People on the floor read a valve's position from a drum on top of its drive. Design the drum. Heights are from the drive's top face.

The shaft is Ø16 and ends at 20 mm. Its last 10 mm has two flats 12 mm apart, and its end has an M6 thread for a screw with a Ø20 head. A circlip and shim ring round the shaft reach up to 2.5 mm and must stay clear.

Four coloured flags, a quarter turn apart, slide in from above and must be exchangeable. Each has a dovetail that narrows outward by 1 mm per millimetre and whose back widens from 9.9 mm just above halfway up, 17.4 mm from the axis, to 10.2 mm at the top, 17.3 mm from the axis, a leg 7.4 mm wide below it, and a tab 7.8 wide and 1.2 thick that reaches over the top to 13.5 mm from the axis. A barb at its foot, 4 wide, 2 high and 0.8 deep, snaps inward.

Sheltered outdoors, 0 to 50 °C; it turns 90° with no load. 6,000 a year.

With no load to carry, the drum is an ABS moulding, 39.5 mm across and 21 mm high, with 1° of draft outside. It hangs 0.5 mm clear of the drive's face.

Inside it is hollow, with a 3.6 mm wall and a short hub. The hub's socket, 12.3 mm across flats, fits the shaft and fixes the drum's angle. It begins 11 mm above the face, which leaves the circlip and shim free. A 1.5 mm web rests on the shaft's end, and the screw passes through its 6.4 mm hole and clamps it there.

Four tapered dovetails down the side take the flags and widen upward, so the flags slide in easily and the mould opens. Recesses in the top hold their tabs flush. Notches at the foot of the wall catch the barbs, which can be pushed out again from inside.

The part in CadQuery (millimetres):

```python
"""Indicator. z = 0 is the drum's foot, 0.5 mm above the drive's top face."""

import math
import cadquery as cq

SHAFT_D = 16
FLATS = 12
FLATS_L = 10
DRUM_D, DRUM_H, DRUM_WALL, DRUM_TOP, DRUM_EDGE = 39.5, 21, 3.6, 1.5, 2
FLAG_W, FLAG_T, FLAG_TAB = 8, 2.2, 13.5
BARB_W = 4
BARB_H = 2


def tan(degrees):
    return math.tan(math.radians(degrees))


def turned(points):
    """The (r, z) outline revolved about z."""
    return cq.Workplane("XZ").polyline(points).close().revolve(360, (0, 0, 0), (0, 1, 0))


def drum():
    body = turned([(0, 0), (DRUM_D / 2, 0), (DRUM_D / 2 - DRUM_H * tan(1), DRUM_H), (0, DRUM_H)])
    return body.faces(">Z").edges().fillet(DRUM_EDGE)


def flag_slot(play=0):
    """A tapered dovetail down the drum's +x side, and a recess in its top."""
    back, half = DRUM_D / 2 - FLAG_T, FLAG_W / 2 - play
    bottom = cq.Wire.makePolygon(
        [
            cq.Vector(back, -half - 0.8, 0),
            cq.Vector(back + 3, 0.7 - half, 0),
            cq.Vector(back + 3, half - 0.7, 0),
            cq.Vector(back, half + 0.8, 0),
        ],
        close=True,
    )
    top = bottom.offset2D(DRUM_H * tan(0.7), "intersection")[0].translate(cq.Vector(0, 0, DRUM_H))
    dovetail = cq.Workplane(obj=cq.Solid.makeLoft([bottom, top], True))
    recess = (
        cq.Workplane(cq.Plane(origin=(back + 1, 0, DRUM_H), xDir=(0, 1, 0), normal=(-1, 0, 0)))
        .rect(2 * half, 2.4)
        .extrude(back + 1 - FLAG_TAB, taper=1)
    )
    return dovetail.union(recess)


under, wall = DRUM_H - DRUM_TOP, DRUM_D / 2 - DRUM_WALL

cavity = (
    turned([(0, 0), (wall, 0), (wall - 0.7, under - 0.8), (10, under - 0.8), (9.8, under - FLATS_L + 1), (0, under - FLATS_L + 1)])
    .faces(">Z").edges(cq.selectors.RadiusNthSelector(-1)).fillet(1)
    .faces(">Z").edges(cq.selectors.RadiusNthSelector(0)).fillet(0.5)
)

# socket for the shaft's flats
socket_plane = cq.Workplane("XY", origin=(0, 0, under - FLATS_L + 1))
socket = (
    socket_plane.circle(SHAFT_D / 2 + 0.2).extrude(FLATS_L - 1, taper=0.6)
    .intersect(socket_plane.rect(FLATS + 0.3, DRUM_D).extrude(FLATS_L - 1, taper=0.6))
)

bore = cq.Workplane("XY").circle(3.2).extrude(1.5 * DRUM_H, both=True)

indicator = drum().cut(cavity).cut(socket).cut(bore)

slot = flag_slot()
for i in range(4):
    indicator = indicator.cut(slot.rotate((0, 0, 0), (0, 0, 1), 90 * i))

# notches for the flags' barbs
notches = (
    cq.Workplane("XY")
    .polarArray(wall, 0, 360, 4)
    .rect(DRUM_WALL, BARB_W + 0.6)
    .extrude(BARB_H + 0.1)
)

result = indicator.cut(notches)
```
